The driver climbs to his seat by a ladder beside a steel tower. Its two rails hang from the floor above, and a quarter of the way up they must be held off the tower so that the ladder can't swing. Design the spacer for that.

Datum is the tower's outer face. The ladder rails are 40 square box section, with their near faces 170 out. One rail stands opposite a tower post, 50 square, and lines up with one edge of it. The other stands opposite a level tower bar, 40 square, whose face is in the same plane. All are welded steel, painted.

Allow for 1.5 kN hanging on one spacer alone, at the rail's middle. Salt spray and wet boots are normal. Each machine takes two, so 120 a year.

The gap is the same at both rails, so one length serves: 170 mm of 40 × 40 × 3 box section, sawn square at both ends.

The 40 mm size comes from the neighbours. It matches the ladder rail and the level bar face to face, and its sides run flush with them. On the wider post it lines up with one edge. Wherever its walls meet a rounded corner, the weld fills the gap.

If the floor gave no help, one tie would carry the climber as a cantilever: 1.5 kN × 190 mm / 4,800 mm³ = 59 MPa at the tower. Mild steel S235 carries that four times over.

Both ends are welded all round to closed faces, which also seals the tube, so it needs no plugs or drain holes. There is nothing to drill or bend, and either end can face the tower.

The part in OpenSCAD (millimetres):

```openscad
// Ladder tie, along x about its middle: the tower's outer face lies at either end, 85 from the origin.
//
// SILL_OUT (that face) and LADDER_X (the rails' middle) are measured from the middle of the machine.

$fn = 96;

// box sections: [w, h, wall]
CORNER = 1.5; // outer corner radius of a box section, in walls
SILL = [50, 60, 6];
BAR = [40, 40, 3];
SILL_X = 530;
SILL_OUT = SILL_X + SILL[0] / 2;
LADDER_X = -745;
length = -LADDER_X - BAR[0] / 2 - SILL_OUT;

w = BAR[0];
h = BAR[1];
wall = BAR[2];

module rounded_rectangle(w, h, r) {
    offset(r = r)
        square([w - 2 * r, h - 2 * r], center = true);
}

module tube() {
    rotate([90, 0, 90])
        linear_extrude(height = length, center = true)
            difference() {
                rounded_rectangle(w, h, CORNER * wall);
                rounded_rectangle(w - 2 * wall, h - 2 * wall, (CORNER - 1) * wall);
            }
}

tube();
```
